A motor's 9 mm cable loom leaves a sealed electronics bay at the outer end of a drone's arm, and this part closes the bay round it. The bay is the lower part of a 32 mm bore: its flat roof lies 4.6 mm above the bore's axis, and a rail for a circuit board fills each upper corner, from 13.2 mm out to the wall and from 0.4 mm above the axis up to the roof. Each rail has a groove in its inner face, 1 mm deep and 2 high. The loom's centre runs 5 mm below the axis. When the arm is folded the loom is drawn outward, and a cable tie on its inner side then bears on this part. The last 55 mm of the bay are free. It meets spray, wash water and vibration; 6,000 a year.

The bay's outline is awkward but constant along the arm, so a flat blank of thick rubber can fill it. I cut it from 8 mm EPDM on a steel-rule die, which gives the D shape, the two corner notches and the hole in one stroke.

Rubber seals only if it is squeezed. The outline is therefore 0.25 mm larger than the bay on the bore, under the roof and round both rails. The hole is 8.5 mm for the 9 mm loom, so it grips by the same 0.25 mm all round. A bed of sealant fills the rails' grooves and the sharp corners, where a cut edge can't follow the metal.

The 8 mm thickness keeps the blank from tipping when the cable tie pulls on it, and still leaves most of the 55 mm for the wires to spread toward their board.

CAD program (CadQuery, mm):

```python
"""Grommet. It lies flat: the origin is on the bore's axis, the bay's up is +Y, and the thickness runs along Z. WEB_Z and WIRE_Z are heights in the bay."""

import cadquery as cq

ROOT_D = 36
ROOT_WALL = 2
WEB_Z = 4.6
LOOM_D = 9
GROMMET_T = 8
WIRE_Z = -5
GRIP = 0.25
ESC_W = 28
ESC_T = 1.6
FILLER_T = 1.2

ESC_UNDER = WEB_Z - FILLER_T - ESC_T

above_web = (
    cq.Workplane("XY", origin=(0, WEB_Z + GRIP, 0))
    .box(ROOT_D, ROOT_D, GROMMET_T, centered=(True, False, False))
)
esc_edges = (
    cq.Workplane("XY", origin=(0, ESC_UNDER - 1.4 + GRIP, 0))
    .pushPoints([(side * (ESC_W / 2 + 1.2 + GRIP), 0) for side in (1, -1)])
    .box(4, 10, GROMMET_T, centered=(True, False, False))
)

grommet = (
    cq.Workplane("XY")
    .circle(ROOT_D / 2 - ROOT_WALL + GRIP)
    .moveTo(0, WIRE_Z)
    .circle(LOOM_D / 2 - GRIP)
    .extrude(GROMMET_T)
    .cut(above_web)
    .cut(esc_edges)
)

result = grommet
```
